- Outer panel of a robot base: it carries two cable connectors, six brake-release buttons and an earth stud.
- Datum: panel centre, u across, v up.
- It closes a box whose opening is 168 × 156 mm. The gasket's middle line is 188 × 176 mm. Eight M6 screws at (±105, ±99), (0, ±99), (±105, 0); two M4 at (105, 50) and (−105, −50).
- Each connector: window 86 × 35 mm, M4 screws from the front at ±51.5, ±16, 57 mm high over its levers. Its body behind the panel is 34 mm high.
- A board of 160 × 48 mm stands behind on four M3 standoffs at ±75, ±19 from its centre. Its six 12 mm buttons come through the panel, 21 mm apart from u −46, 8 mm above the board's middle.
- Earth stud M5.
- IP65, wet hall, 300 a year.

Everything here is a hole or an engraved number in a flat panel, so it is laser-cut from S235 sheet, tapped and zinc-plated. One cutting program replaces any tooling.

The sheet is 4 mm thick. That gives the connectors' M4 screws one diameter of thread without nuts inside the box, and keeps the panel stiff over the gasket between screws about 100 mm apart. It measures 232 × 220 mm, which covers the gasket and the screw line.

Height is the scarce size. The connectors sit at v −58 and 8, a pitch of 66 mm, so 9 mm stays free between their levers. The upper body then ends at v 25 behind the panel. The board, centred at v 50, begins at 26 and ends at 74, inside the opening's edge at 78.

The buttons pass 12.3 mm holes at v 58. The six look alike, and without a mark the wrong one can be pressed and let the loaded arm drop. So the cutting program also engraves each button's axis number above its hole, from 1 at u −46 to 6 at u 59. The numbers are 5 mm high and centred at v 70, which leaves 2.5 mm over the buttons' 14 mm heads. Their lines are 0.6 mm wide and 0.3 mm deep, so the zinc doesn't fill them. The board's designer is asked to connect the buttons to the brakes in the same order. The earth stud has its hole at (75, −25), beside the connectors.

The model, in CadQuery:

```python
"""Connector plate."""

import cadquery as cq

CLEAR = {3: 3.4, 4: 4.5, 5: 5.5, 6: 6.6, 8: 9, 10: 11, 12: 13.5, 16: 17.5}


def corners(a, b):
    return [(a, b), (-a, b), (-a, -b), (a, -b)]


PANEL = (232, 220)
PANEL_T = 4
PANEL_SPOTS = [*corners(105, 99), (0, 99), (0, -99), (105, 0), (-105, 0)]
TUB_PANEL_TAPS = [(105, 50), (-105, -50)]  # panel and box come out of the base as one drawer

HAN_V, HAN_SPOTS, HAN_WINDOW = (-58, 8), corners(51.5, 16), (86, 35)  # heavy-duty connectors of size 16B
BOARD_V = 50
BOARD_SPOTS = corners(75, 19)
BUTTON_D, BUTTON_SPOTS = 12, [(21 * k - 46, -8) for k in range(6)]  # on the board; each releases one brake, and its lamp shows that brake's supply
EARTH_SPOT = 75, -25  # the panel's own earth stud

# The axis numbers over the buttons, each made of some of seven bars: x, y, width, height
NUMBER_V, NUMBER_DEPTH = 70, 0.3
BARS = {"a": (0, 2.2, 3, 0.6), "b": (1.2, 1.1, 0.6, 2.8), "c": (1.2, -1.1, 0.6, 2.8), "d": (0, -2.2, 3, 0.6), "e": (-1.2, -1.1, 0.6, 2.8),
        "f": (-1.2, 1.1, 0.6, 2.8), "g": (0, 0, 3, 0.6)}
NUMBERS = ["bc", "abdeg", "abcdg", "bcfg", "acdfg", "acdefg"]  # 1 to 6


def make_connector_plate():
    plate = (
        cq.Workplane("XY")
        .box(*PANEL, PANEL_T, centered=(True, True, False))
        .edges("|Z").fillet(8)
        .faces(">Z").workplane(origin=(0, 0, PANEL_T))
        .pushPoints(PANEL_SPOTS).hole(CLEAR[6])
        .pushPoints([(x, y + v) for v in HAN_V for x, y in HAN_SPOTS]).hole(4)
        .pushPoints([(x, y + BOARD_V) for x, y in BOARD_SPOTS]).hole(CLEAR[3])
        .pushPoints([EARTH_SPOT]).hole(CLEAR[5])
        .pushPoints(TUB_PANEL_TAPS).hole(CLEAR[4])
        .pushPoints([(x, BOARD_V - y) for x, y in BUTTON_SPOTS]).hole(BUTTON_D + 0.3)
    )
    windows = (
        cq.Workplane("XY")
        .pushPoints([(0, v) for v in HAN_V])
        .box(*HAN_WINDOW, PANEL_T, centered=(True, True, False))
        .edges("|Z").fillet(2)
    )

    numbers = cq.Sketch()
    for (u, _), number in zip(BUTTON_SPOTS, NUMBERS):
        for x, y, width, height in [BARS[bar] for bar in number]:
            numbers.push([(u + x, NUMBER_V + y)]).rect(width, height)
    numbers.reset().clean()
    engraving = cq.Workplane("XY", origin=(0, 0, PANEL_T)).placeSketch(numbers).extrude(-NUMBER_DEPTH)

    return plate.cut(windows).cut(engraving)


result = make_connector_plate()
```
